This plate takes engine torque from a flywheel into the springs of a torsional damper. Angles count from one bolt hole, radii from the axis.

- Flywheel: twelve M10 bolts on a 238 mm circle, at 0, 18, 36 and 54°, repeated every 120°. Room: 290 mm across.
- Springs centred at radius 68, lying along the tangent: four 52 long, 31 across, at 90, 150, 270, 330°; two 35 long, 30 across, 6 mm wire, at 25.5 and 205.5°. Each short one pushes with up to 1,750 N. The plate carries them outward at 2,500 rpm.
- Hub: 94 mm flange with six teeth to 102 mm, 3 mm wide at the tip, 15° flanks, at 4° + 60°n. They must stop at -16 and +6°.
- Six each, every 60°: bush shoes 9 wide, out to radius 49, from 29°; ring lugs 14 x 3 at radius 87.3, from 0°; cage tabs 18 x 1 at radius 96.5, from 30.9°.
- Torque 650 N m, shocks 1,300. Dry, 120 °C.
- 20,000 a year.

Everything here is a hole in a flat plate, so one progressive die can pierce and blank it from 3 mm sheet. A short spring bears on two patches of 3 x 6 mm, at 1,750 / 36 = 49 MPa, and rubs there. I take 16MnCr5, carbonitrided for a hard surface and phosphated.

The windows are as long as the fitted springs. At their ends they clear the springs by 0.1 mm on the outside, so the plate carries the outward load. Round reliefs in the corners let the springs seat flat.

The bore is 95.2 mm, clear of the flange. Its six notches, 102.6 mm across, end on the teeth's flanks at -16 and +6°. Between notches, bush recesses and windows the webs go down to about 3 mm, one thickness. That inner ring is the weak spot under shock.

Lug slots are 14.2 x 4.6 mm. Four tab slots are loose; the two beside the short springs fit closer and locate the cage. The 262 mm rim leaves 6.75 mm outside the bolt holes.

The model, in FreeCAD:

```python
"""Drive plate."""

from math import cos, hypot, radians, sin, sqrt, tan

import FreeCAD as App
import Part
from FreeCAD import Vector

RIVET_PCD = 76
RIVET_HOLE = 6
FLANGE_D = RIVET_PCD + 3 * RIVET_HOLE  # 1.5 d beyond the rivets' centres; runs in the centring bush
STOPS = 6
STOP_AT = 4
STOP_D = 102
STOP_W = 3
STOP_FLANK = 15
DRIVE_STOP, COAST_STOP = -16, 6  # the hub's travel in degrees
SPRING_R = 68
LONG_D = 31
SHORT_D = 30
LONG_L = 52
SHORT_L = 35
LONG_AT, SHORT_AT = (90, 150, 270, 330), (30, 210)
SHORT_SHIFT = -4.5  # degrees; turns the short springs' windows from SHORT_AT to 25.5 and 205.5
PLATE_D, PLATE_T, PLATE_CORNER = 262, 3, 1.5
BOLT_PCD, BOLT_D, BOLT_GROUPS, BOLTS, BOLT_PITCH = 238, 10.5, 3, 4, 18  # for M10 flywheel bolts
PLAY = 0.2
SEAT_PLAY = 0.1
PLATE_BORE, NOTCH_D, LAND_CORNER = FLANGE_D + 1.2, STOP_D + 0.6, 1.7  # clear of the hub
STOP_CORNER, SHORT_RELIEF = 1, 1  # the notches' corners and the short windows' reliefs leave a web of one thickness
SLOT_R, SLOT_W, SLOT_ARC = 97, 3, 14  # for the cage's tabs
SNUG_ARC = 11.8  # the two slots beside the short springs key the cage both ways
LONG_CROWN, SHORT_CROWN = 3, 0.8  # rise of a window's outer edge
CAGE_CORNER = 0.6
LUGS = 6
LUG_W = 14
LUG_R = 87.3
LUG_T = 3
LUG_ROOM = 0.8
BUSH_OD = FLANGE_D + 4
SHOE_W = 9
SHOE_CORNER = 0.6
SHOE_AT = STOP_AT + (DRIVE_STOP + COAST_STOP) / 2 + 180 / STOPS


def turned(tool, angles, shift=0):
    """Copies of a tool, turned about the plate's axis."""
    return [tool.rotated(Vector(0, 0, 0), Vector(0, 0, 1), angle + shift) for angle in angles]


def turned_point(x, y, angle):
    a = radians(angle)
    return Vector(x * cos(a) - y * sin(a), x * sin(a) + y * cos(a), 0)


def line(start, end):
    return Part.LineSegment(start, end).toShape()


def arc(start, middle, end):
    return Part.Arc(start, middle, end).toShape()


def arc_about(centre, start, end):
    """The shorter arc about a centre."""
    middle = (start - centre) + (end - centre)
    return arc(start, centre + middle * ((start - centre).Length / middle.Length), end)


def prism(wire):
    """A tool as thick as the plate."""
    return Part.Face(wire).extrude(Vector(0, 0, PLATE_T))


def upright(shape):
    """The edges that run through the plate's thickness."""
    return [e for e in shape.Edges if abs(e.CenterOfMass.z - PLATE_T / 2) < 0.001]


def seat_window(length, half, crown, play, relief):
    """A window that fits a spring: an arched outer edge and a round relief in each corner."""
    x_in, x_out = SPRING_R - half - PLAY, SPRING_R + half + play
    end = length / 2
    y_in = end - 2 * relief

    # the outer edge's arc
    rise = crown * y_in / end
    crown_r = (y_in**2 + rise**2) / (2 * rise)
    crown_c = Vector(x_out + rise - crown_r, 0, 0)

    # centres of the reliefs and of the roundings that lead into them
    inner, outer = Vector(x_in, end - relief, 0), Vector(x_out, end - relief, 0)
    inner_round = inner + Vector(-relief, -sqrt(3) * relief, 0)
    span = crown_c - outer
    along = (span.Length**2 + (2 * relief) ** 2 - (crown_r + relief) ** 2) / (2 * span.Length)
    across = sqrt((2 * relief) ** 2 - along**2)
    ux, uy = span.x / span.Length, span.y / span.Length
    outer_round = outer + Vector(ux * along - uy * across, uy * along + ux * across, 0)

    # where the roundings touch the long edges and the reliefs
    inner_foot = Vector(x_in, inner_round.y, 0)
    outer_foot = crown_c + (outer_round - crown_c) * (crown_r / (crown_r + relief))
    inner_touch = (inner + inner_round) * 0.5
    outer_touch = (outer + outer_round) * 0.5

    upper = [
        arc_about(inner_round, inner_foot, inner_touch),
        arc(inner_touch, inner + Vector(-relief, 0, 0), Vector(x_in, end, 0)),
        line(Vector(x_in, end, 0), Vector(x_out, end, 0)),
        arc(Vector(x_out, end, 0), outer + Vector(relief, 0, 0), outer_touch),
        arc_about(outer_round, outer_touch, outer_foot),
    ]
    lower = [edge.mirror(Vector(0, 0, 0), Vector(0, 1, 0)) for edge in reversed(upper)]
    outer_edge = arc(outer_foot, Vector(x_out + rise, 0, 0), Vector(outer_foot.x, -outer_foot.y, 0))
    inner_edge = line(Vector(x_in, -inner_foot.y, 0), inner_foot)
    return prism(Part.Wire(upper + [outer_edge] + lower + [inner_edge]))


def windows(long, short, shift=0):
    """The six windows of a plate."""
    return turned(long, LONG_AT) + turned(short, SHORT_AT, shift)


def toothed(d, tip_d, start, end, root, tip):
    """A circle with the room that the stop teeth sweep between two angles."""
    flank = [(x, STOP_W / 2 + (STOP_D / 2 - x) * tan(radians(STOP_FLANK))) for x in (RIVET_PCD / 2, STOP_D / 2 + STOP_W)]
    corners = [turned_point(x, -y, start) for x, y in flank] + [turned_point(x, y, end) for x, y in flank[::-1]]
    room = prism(Part.makePolygon(corners + corners[:1]))
    # the disc's seam lies opposite the notch
    disc = Part.makeCylinder(tip_d / 2, PLATE_T).rotated(Vector(0, 0, 0), Vector(0, 0, 1), 180)
    notch = disc.common(room)
    body = Part.makeCylinder(d / 2, PLATE_T).multiFuse(turned(notch, range(0, 360, 360 // STOPS))).removeSplitter()
    for r, radius in ((d / 2, root), (tip_d / 2, tip)):
        edges = [e for e in upright(body) if abs(hypot(e.CenterOfMass.x, e.CenterOfMass.y) - r) < 0.001]
        body = body.makeFillet(radius, edges)
    return body


def tab_slot(arc_angle):
    start, end = SLOT_ARC / 2 - arc_angle, SLOT_ARC / 2
    middle = (start + end) / 2
    r_in, r_out = SLOT_R - SLOT_W / 2, SLOT_R + SLOT_W / 2
    outline = Part.Wire([
        line(turned_point(r_in, 0, start), turned_point(r_out, 0, start)),
        arc(turned_point(r_out, 0, start), turned_point(r_out, 0, middle), turned_point(r_out, 0, end)),
        line(turned_point(r_out, 0, end), turned_point(r_in, 0, end)),
        arc(turned_point(r_in, 0, end), turned_point(r_in, 0, middle), turned_point(r_in, 0, start)),
    ])
    slot = prism(outline)
    return slot.makeFillet(CAGE_CORNER, upright(slot))


def shoe(r, width):
    x = sqrt(r**2 - (width / 2) ** 2)
    a, b = Vector(RIVET_PCD / 2, -width / 2, 0), Vector(x, -width / 2, 0)
    c, d = Vector(x, width / 2, 0), Vector(RIVET_PCD / 2, width / 2, 0)
    body = prism(Part.Wire([line(a, b), arc(b, Vector(r, 0, 0), c), line(c, d), line(d, a)]))
    return body.makeFillet(SHOE_CORNER, [e for e in upright(body) if abs(e.CenterOfMass.x - x) < 0.001])


long = seat_window(LONG_L, LONG_D / 2, LONG_CROWN, SEAT_PLAY, PLATE_CORNER)
short = seat_window(SHORT_L, SHORT_D / 2, SHORT_CROWN, SEAT_PLAY, SHORT_RELIEF)
six = windows(long, short, SHORT_SHIFT)
slots = windows(tab_slot(SLOT_ARC), tab_slot(SNUG_ARC))
bore = turned(toothed(PLATE_BORE, NOTCH_D, DRIVE_STOP, COAST_STOP, LAND_CORNER, STOP_CORNER), [STOP_AT])
recess = shoe(BUSH_OD / 2, SHOE_W + PLAY)
bolt = Part.makeCylinder(BOLT_D / 2, PLATE_T, Vector(BOLT_PCD / 2, 0, 0))
bolt_angles = [group * 360 / BOLT_GROUPS + i * BOLT_PITCH for group in range(BOLT_GROUPS) for i in range(BOLTS)]
lug_x, lug_y = LUG_T + 2 * LUG_ROOM, LUG_W + PLAY
lug = Part.makeBox(lug_x, lug_y, PLATE_T, Vector(LUG_R - lug_x / 2, -lug_y / 2, 0))
lug = lug.makeFillet(CAGE_CORNER, upright(lug))

plate = Part.makeCylinder(PLATE_D / 2, PLATE_T)
for tools in (
    bore,
    six,
    slots,
    turned(recess, range(0, 360, 360 // STOPS), SHOE_AT),
    turned(bolt, bolt_angles),
    turned(lug, range(0, 360, 360 // LUGS)),
):
    plate = plate.cut(tools)

result = plate.translated(Vector(0, 0, -PLATE_T / 2))
Part.show(result)
```
